A servo motor needs its pinion: 15,700 rpm, 6.6 mN m at stall, 100,000 a year. Take the motor's front face as zero.

The shaft is 1.5 mm, with a knurl 1.58 over its crests from 1.0 to 2.7, where it ends. The pinion has to hold there by itself. It drives an acetal wheel 9 mm away: 50 teeth, module 0.3, 20 degrees, shifted -0.4, tip 15.36, standing at 1.4 to 2.4. Ratio 5 : 1, backlash 0.045.

The motor is fitted with its pinion already on, through a hole 4.25 across. The motor's nose ends at 0.8, and the ceiling over the pinion is at 3.0. Our finest hob is module 0.3.

Ten teeth at module 0.3 give the 5 : 1 ratio at 9 mm. They are shifted outward by 0.4 module to match the wheel, which thickens them at the root. The tip is then 3.8 mm across and passes the 4.25 mm hole with 0.2 mm to spare all round.

The bore is 1.5 mm, so the 1.58 mm knurl bites and nothing else is needed to hold it. About 0.5 mm of metal is left between bore and tooth root to bear that press. Brass C360 does so, cuts cleanly and runs well on acetal.

The blank is turned and drilled from bar, then hobbed on its bore. The shape is plain from end to end, so the hob can run out on both sides. At 1.7 mm long, the pinion overlaps the 1 mm wheel by at least 0.3 mm at each end. A 0.1 mm chamfer at the bore starts it on the shaft.

The part in CadQuery (millimetres):

```python
"""Motor pinion, drawn upside down: z = 0 is its outer end, 2.7 from the motor's front face.
The chamfered end, at z = 1.7, goes on the shaft first and sits 1.0 from that face."""

import math
import cadquery as cq


class Stage:
    def __init__(self, module, pinion, angle, shift, bias, backlash, tip_d, form_d):
        self.module, self.pinion, self.angle, self.shift = module, pinion, angle, shift
        self.bias, self.backlash, self.tip_d, self.form_d = bias, backlash, tip_d, form_d


STAGE_1 = Stage(0.3, 10, 20, 0.4, 0, 0.045, (3.8, 15.36), (2.82, 14.36))
PINION_FACE = 1.7
PINION_BORE = 1.5
PINION_CHAMFER = 0.1


def tan(degrees):
    return math.tan(math.radians(degrees))


def polar(r, degrees):
    return r * math.cos(math.radians(degrees)), r * math.sin(math.radians(degrees))


def level(z):
    return cq.Workplane("XY", origin=(0, 0, z))


def gear_outline(stage, teeth, sense, tip_d, form_d, first_tooth, z):
    """Involute teeth with one round, tangent to both flanks, in each root; sense is 1 for the pinion and -1 for the wheel.
    One tooth points along the angle first_tooth."""
    pitch_r, tip_r, form_r, step = stage.module * teeth / 2, tip_d / 2, form_d / 2, 360 / teeth
    base_r = pitch_r * math.cos(math.radians(stage.angle))
    thickness = stage.module * (math.pi / 2 + sense * (2 * stage.shift * tan(stage.angle) + stage.bias)) - stage.backlash / 2

    def pressure(r):
        return math.acos(min(base_r / r, 1))

    def involute(r):
        return math.tan(pressure(r)) - pressure(r)

    def half_angle(r):
        return math.degrees(thickness / (2 * pitch_r) + involute(pitch_r) - involute(r))

    half_gap = math.radians(step / 2 - half_angle(form_r))
    root_r = form_r * (math.cos(pressure(form_r)) - math.sin(half_gap)) / math.cos(pressure(form_r) + half_gap)
    flank = [form_r + (tip_r - form_r) * (k / 5) ** 1.5 for k in range(6)]
    outline = level(z)
    for k in range(teeth):
        middle = first_tooth + k * step
        outline = (
            outline
            .spline([polar(r, middle - half_angle(r)) for r in flank])
            .threePointArc(polar(tip_r, middle), polar(tip_r, middle + half_angle(tip_r)))
            .spline([polar(r, middle + half_angle(r)) for r in reversed(flank)])
            .threePointArc(polar(root_r, middle + step / 2), polar(form_r, middle + step - half_angle(form_r)))
        )
    return outline.close()


def pinion_outline(stage, toward, z):
    """A stage's pinion, with a tooth toward its wheel."""
    return gear_outline(stage, stage.pinion, 1, stage.tip_d[0], stage.form_d[0], toward, z)


result = (
    pinion_outline(STAGE_1, 0, 0)
    .extrude(PINION_FACE)
    .faces(">Z")
    .workplane(origin=(0, 0, PINION_FACE))
    .cskHole(PINION_BORE, PINION_BORE + 2 * PINION_CHAMFER, 90)
)
```
